Four electrical units should be mounted and checked on the bench, then go into the truck together. Design what carries them on the steel rear wall. The traction controller's heat has to pass into that wall.

Datum is the lower left of four M6 threads in the wall; the others complete a 236 x 296 mm rectangle (x, z). Each unit has two 5 mm thick feet for M5 x 12 screws:
- traction controller: (0, 103), (144, 103)
- steering controller: (163, 78), (237, 78)
- contactor: (3, 240), (67, 240)
- relay: (159, 258), (201, 258)

Power leads come through the wall at (200, 173) in a bush 45 mm across its barbs. Free space runs from x = -19 to 260 and up to z = 319. 60 a year.

A flat plate of 6061-T6 spreads the controller's heat and lies with its whole back on the wall. It is laser-cut and tapped, with no bends that would lift it off.

The thickness follows from the screws. An M5 x 12 through a 5 mm foot leaves 7 mm of thread, so 8 mm of plate takes it without the tip touching the wall. All eight unit holes are tapped M5, and no nuts are needed behind.

The outline, 262 x 322 mm, goes 12 to 14 mm past the outer fixings and stays inside the free space. Four 6.6 mm holes take the M6 screws into the wall. A 50 mm hole at the leads clears the bush's barbs by about 2.5 mm all round, so the plate can be removed with the bush in place. Corners are rounded to 6 mm.

The part in build123d (millimetres):

```python
"""Control plate. x and z are the truck's: the brief's datum, the lower left M6 thread, lies at (-340, 482). The back, at y = 0, lies on the wall."""

import math
from build123d import *

CUT = Mode.SUBTRACT
SIDES = (1, -1)  # right (+x), left


def grid(xs, ys):
    return [(x, y) for x in xs for y in ys]


LEAD_HOLE = (-140, 655)
WALL_HOLE = 44
PANEL_T = 8
PANEL_SCREWS = grid((-340, -104), (482, 778))
CONTROLS = {"traction": ((-268, 585), (130, 170, 55), 6), "steering": ((-140, 560), (60, 120, 40), 4), "contactor": ((-305, 722), (50, 70, 60), 2), "key relay": ((-160, 740), (28, 40, 30), 2)}


def rounded_path(points, closed=False):
    """Lines through (point, radius) pairs, with an arc of that radius in each corner."""
    spots, stops = [Vector(p) for p, _ in points], []
    for k, (spot, (_, radius)) in enumerate(zip(spots, points)):
        if not radius:
            stops.append((spot, None, spot))
            continue
        back, on = (spots[k - 1] - spot).normalized(), (spots[(k + 1) % len(spots)] - spot).normalized()
        half = math.radians(back.get_angle(on)) / 2
        reach = radius / math.tan(half)
        stops.append((spot + back * reach, spot + (back + on).normalized() * (radius / math.sin(half) - radius), spot + on * reach))
    edges = []
    for k, (start, middle, end) in enumerate(stops):
        if middle is not None:
            edges.append(Edge.make_three_point_arc(start, middle, end))
        following = stops[(k + 1) % len(stops)][0]
        if (closed or k < len(stops) - 1) and (following - end).length > 1e-6:
            edges.append(Edge.make_line(end, following))
    return Wire(edges)


def facing_up(wire):
    face = Face(wire)
    return face if face.normal_at().Z > 0 else -face


def outline(*corners):
    """A face from corners (x, y) or (x, y, radius)."""
    return facing_up(rounded_path([(c[:2], c[2] if len(c) > 2 else 0) for c in corners], closed=True))


def rectangle(x0, x1, y0, y1, radius=0):
    return outline((x0, y0, radius), (x1, y0, radius), (x1, y1, radius), (x0, y1, radius))


def holes(diameter, *centres):
    """Round holes in the sketch that is being built."""
    with Locations(*centres):
        Circle(diameter / 2, mode=CUT)


def control_screws():
    """Two screws, through the feet at its sides, hold each unit on the control plate."""
    return [(x + side * (size[0] / 2 + 7), z) for (x, z), size, _ in CONTROLS.values() for side in SIDES]


with BuildPart() as plate:
    with BuildSketch(Plane.XZ):
        add(rectangle(-353, -91, 470, 792, 6))
        holes(WALL_HOLE + 6, LEAD_HOLE)
        holes(6.6, *PANEL_SCREWS)
        holes(5, *control_screws())
    extrude(amount=PANEL_T)

result = plate.part
```
